Cleaners open the robot's domed hood every shift to fill and empty its tanks. Please design the lid.

Lengths are forward from the rear axle. The opening is 564 wide, from 228 to 603, with front corners of radius 190. The lid lies on the hood round it and should follow its dome; you will get that surface as a file. Behind, a console ends at 198.

Two friction hinges, 70 to each side, have their axis at 628. Their leaves are glued under the lid. Together they hold 3 N·m, and the lid must stay wherever it is let go, up to 80 degrees. A finger pull with a body of 79.4 by 39.4 and corners near 7 drops in from above at 468.

Splashes, detergent and a knock now and then are normal. A well under the opening catches what gets in, and drains it to the floor. 300 a year, with little money for tools.

The dome rules out flat sheet, and 300 a year with a small tool budget rules out an injection mould. I vacuum form the lid from ABS and rout its outline and the pull's window. ABS stands splashes and knocks, and glues well to the hinge leaves.

The lid is 612 wide and 415 long, with front corners of 210. It covers the opening's edge by some 15 to 25 mm all round, and stays 7 to 9 clear of the console. At the front and the sides splashes run off outside. Behind, the hood is level, and a little water can creep under the lid; the well catches it. Its underside follows the hood with 0.3 mm of air.

The wall is 3 mm. That makes about 0.74 kg, with its centre some 230 behind the hinge axis: 0.74 × 9.81 × 0.230 = 1.7 N·m. The hinges hold 3, so the lid stays where it is left. The curve stiffens the sheet, and it needs no ribs. The window for the pull is 80 by 41, with corners of 7.

The part in build123d (millimetres):

```python
"""Lid. X to the right, Y forward, Z up. The origin is 410 forward of the rear axle and 1040 above the floor, and the plane leans 5 degrees down toward the front."""

import math
from functools import cache
from build123d import *

SEAM_Z = 600  # height of the hood's foot above the floor
CROWN_Y = 165
HOOD_H = 447
PLAN_FULL = 4.2  # 2 would be an ellipse
FLANK, NOSE, TAIL = (430, 0.06, 3.9, 3.3), (720, 0.2, 4.8, 2), (520, 0.06, 2.8, 3.1)
PANEL_T = 3
PANEL_GAP = 0.3
PANEL_TOP = PANEL_T + PANEL_GAP
LID = Plane((0, 410, 1040)).rotated((-5, 0, 0))
PULL_Y, PULL = 468, (80, 40, 7)  # the finger pocket
LID_EDGE = [(306, -203, 15), (306, 190, 210), (0, 212, 1200)]


def whole(half):
    """The corners of a symmetric outline from those of its right half."""
    return [*half, *[(-c[0], *c[1:]) for c in reversed(half) if c[0]]]


def outline(corners):
    """A face from corners (x, y) or (x, y, radius)."""
    if sum(a[0] * b[1] - a[1] * b[0] for a, b in zip(corners, [*corners[1:], corners[0]])) < 0:
        corners = corners[::-1]
    face = Face(Wire.make_polygon([c[:2] for c in corners]))
    for x, y, *radius in corners:
        if any(radius):
            face = face.fillet_2d(radius[0], [min(face.vertices(), key=lambda v: math.hypot(v.X - x, v.Y - y))])
    return face


def oblong(w, h, r=0, x=0, y=0):
    return outline([(x + i * w / 2, y + j * h / 2, r) for i, j in ((1, -1), (1, 1), (-1, 1), (-1, -1))])


def facing(point, way, x_dir=None):
    """A place at the point, whose Z points that way."""
    way = Vector(way).normalized()
    x_dir = Vector(x_dir or (FORE if abs(way.X) > 0.8 else RIGHT))
    return Location(Plane(point, x_dir - way * x_dir.dot(way), way))


def pad(face, z0, z1, at=Location(), mode=Mode.ADD):
    """A sketch extruded from z0 to z1 along the Z of a place."""
    extrude(at * Pos(0, 0, z0) * face, z1 - z0, dir=at.z_axis.direction, mode=mode)


UP = (0, 0, 1)
RIGHT = (1, 0, 0)
FORE = (0, 1, 0)
CUT = Mode.SUBTRACT


def dome(x, y, z):
    """Negative inside the hood's outer face, positive outside."""
    y, z = y - CROWN_Y, z - SEAM_Z
    end = NOSE if y > 0 else TAIL
    u, v = abs(x / (FLANK[0] - FLANK[1] * z)), abs(y / (end[0] - end[1] * z))
    share = v * v / (u * u + v * v + 1e-12)
    top, wall = (FLANK[k] + (end[k] - FLANK[k]) * share for k in (2, 3))
    return (u**PLAN_FULL + v**PLAN_FULL) ** (top / PLAN_FULL) + (max(z, 0) / HOOD_H) ** wall - 1


def slope(x, y, z):
    return [(dome(x + a, y + b, z + c) - dome(x - a, y - b, z - c)) / 0.2 for a, b, c in ((0.1, 0, 0), (0, 0.1, 0), (0, 0, 0.1))]


def reach(start, way):
    """How far a ray from inside runs to the hood's outer face."""
    (x, y, z), (a, b, c), near, far = start, way, 0, 900
    while far - near > 1e-4:
        s = (near + far) / 2
        near, far = (s, far) if dome(x + a * s, y + b * s, z + c * s) < 0 else (near, s)
    return near


def on_hood(start, way, lift=0.0):
    """The place, square to the hood and lift above it, where a ray from inside comes out."""
    point = Vector(start) + Vector(way) * reach(start, way)
    normal = Vector(slope(*point)).normalized()
    return facing(point + normal * lift, normal)


def on_top(x, y, lift=0.0):
    return on_hood((x, y, SEAM_Z), UP, lift)


def under(solid, face):
    """What lies under a face that runs right through a solid."""
    return min(solid.split(face, Keep.ALL), key=lambda s: s.center().Z)


def lofted(sections):
    """The face through rows of points."""
    return Shell.make_loft([Wire([Edge.make_spline(row, parameters=list(range(1, len(row) + 1)))]) for row in sections]).face()


def padded(p, way, pads):
    """A point of a surface, moved that way by each pad (plane, size, corner radius, blend) that raises a flat out of it."""
    for flat, (w, h), r, blend in pads:
        rise = way * ((flat.origin - p).dot(flat.z_dir) / way.dot(flat.z_dir))
        q = p + rise - flat.origin
        away = math.hypot(max(abs(q.dot(flat.x_dir)) - w / 2 + r, 0), max(abs(q.dot(flat.y_dir)) - h / 2 + r, 0)) - r
        s = min(max(1 - away / blend, 0), 1)
        p += rise * (s * s * (3 - 2 * s))
    return p


def panel_faces(plane, edge, pads, step, lift=lambda p: PANEL_TOP):
    """Upper and lower face of a panel that follows the hood, lift above it, in the panel's own plane."""
    box, way = edge.bounding_box(), plane.z_dir
    spread = lambda a, b: [a + step * k for k in range(-3, round((b - a) / step) + 4)]

    def point(u, v):
        start = plane.from_local_coords((u, v, -260))
        p = start + way * reach(start, way)
        return plane.to_local_coords(padded(p + Vector(slope(*p)).normalized() * lift(p), way, pads))

    net = [[point(u, v) for u in spread(box.min.X, box.max.X)] for v in spread(box.min.Y, box.max.Y)]
    normal = lambda j, i: (net[j][i + 1] - net[j][i - 1]).cross(net[j + 1][i] - net[j - 1][i]).normalized()
    rows, columns = range(1, len(net) - 1), range(1, len(net[0]) - 1)
    return [lofted([[net[j][i] - normal(j, i) * t for i in columns] for j in rows]) for t in (0, PANEL_T)]


def panel(edge, faces):
    """The sheet between two faces, trimmed to an outline."""
    prism = Solid.extrude(Pos(0, 0, -200) * edge, (0, 0, 400))
    return max(under(prism, faces[0]).split(faces[1], Keep.ALL), key=lambda s: s.center().Z)


@cache
def lid_faces():
    return panel_faces(LID, outline(whole(LID_EDGE)), [], 16)


PULL_AT = on_top(0, PULL_Y, PANEL_TOP)


def pull_window():
    return oblong(PULL[0], PULL[1] + 1, PULL[2], 0, LID.to_local_coords(PULL_AT.position).Y)


@cache
def make_lid():
    sheet = panel(outline(whole(LID_EDGE)), lid_faces())
    with BuildPart() as lid:
        add(sheet)
        pad(pull_window(), -20, 30, mode=CUT)
    return lid.part


result = make_lid()
```
